Each leg of a 50 kg vertical take-off drone ends in a foot that spreads the landing load and carries a rubber pad.

What it meets:
- The leg is a flat aluminium strip, 6.35 mm thick and about 30 mm wide at its end, sloping at 62° to the ground. The foot sits on its outer face.
- Two M5 x 16 screws come through the leg, square to it, 16 mm apart. They cross the outer face 21 mm above the foot's sole.
- The leg's end must stay clear of the ground.
- The pad is 25 mm across and 4 mm thick, glued on.

What it bears: 440 N upward in a hard landing, plus knocks from stones and wet grass.

Make 240 a year, the same for all four corners.

A foot gets knocked and must hold threads that are undone for repair, so I mill it from solid 6061 aluminium, then drill and tap it in a jig. The profile is the same through its 32 mm width, so one milling set-up cuts the outline. It is symmetrical across that width and fits any leg.

The back face slopes at 62° and lies flat on the leg. The sole is 38 mm long, enough for the 25 mm pad, and the leg's lowest corner ends about 5 mm above it.

The load acts 36 mm outboard of the upper end of the foot's flat back, about which the foot tries to turn. The screws hold it roughly 12 mm below that end, measured along the back: 440 x 36 / 12 = 1.3 kN, shared by two M5. The threads are 12 mm deep, and the screws enter by almost 10.

Corners are rounded to 3 mm. A 14 mm eye runs through from side to side, with 6 mm of metal under it.

The part in build123d (millimetres):

```python
"""Foot, drawn lying on its side: x points outboard from the heel, y up from the sole, z across the width."""

import math
from functools import cache
from build123d import *

SIDES = (1, -1)
LEG_Z = 285
LEG_T = 6.35
LEG_R = 38
LEG_ANGLE = 62
LEG_KNEE_Y = 170
LEG_LENGTH = 282
FOOT_T = 32
FOOT_BOLT_X = 8
FOOT_BOLT_UP = 14
PAD_T = 4
FOOT_LENGTH, FOOT_HEIGHT, FOOT_EYE = 38, 36, (21, 13, 14)  # eye: out, up, across


def tan(angle):
    return math.tan(math.radians(angle))


def polar(radius, angle):
    return radius * math.cos(math.radians(angle)), radius * math.sin(math.radians(angle))


def rod(d, start, way, length):
    return Solid.make_cylinder(d / 2, length, Plane(start, z_dir=way))


SHIN = Pos(0, LEG_KNEE_Y, -LEG_R - LEG_T) * Rot(-LEG_ANGLE, 0, 0) * Pos(0, 0, LEG_R + LEG_T)
FOOT_BOLTS = [(s * FOOT_BOLT_X, LEG_LENGTH - FOOT_BOLT_UP) for s in SIDES]
SHIN_TOP = SHIN.position
HEEL = Plane((-FOOT_T / 2, SHIN_TOP.Y + (LEG_Z + SHIN_TOP.Z - PAD_T) / tan(LEG_ANGLE), PAD_T - LEG_Z), x_dir=(0, 1, 0), z_dir=(1, 0, 0))


def foot_bolts():
    """Mouth and direction of the foot's two tapped holes."""
    mouths = [HEEL.to_local_coords((SHIN * Pos(x, y)).position) for x, y in FOOT_BOLTS]
    return [(mouth, Vector(*polar(1, 90 - LEG_ANGLE))) for mouth in mouths]


@cache
def make_foot():
    back = -FOOT_HEIGHT / tan(LEG_ANGLE)
    with BuildPart() as piece:
        with BuildSketch() as outline:
            Polygon((0, 0), (FOOT_LENGTH, 0), (FOOT_LENGTH, 22), (14, FOOT_HEIGHT), (back, FOOT_HEIGHT), align=None)
            fillet(outline.vertices(), 3)
            with Locations(FOOT_EYE[:2]):
                Circle(FOOT_EYE[2] / 2, mode=Mode.SUBTRACT)
        extrude(amount=FOOT_T)
        for mouth, way in foot_bolts():
            add([rod(5, mouth, way, 12), rod(4.2, mouth, way, 15)], mode=Mode.SUBTRACT)
    return piece.part


result = make_foot()
```
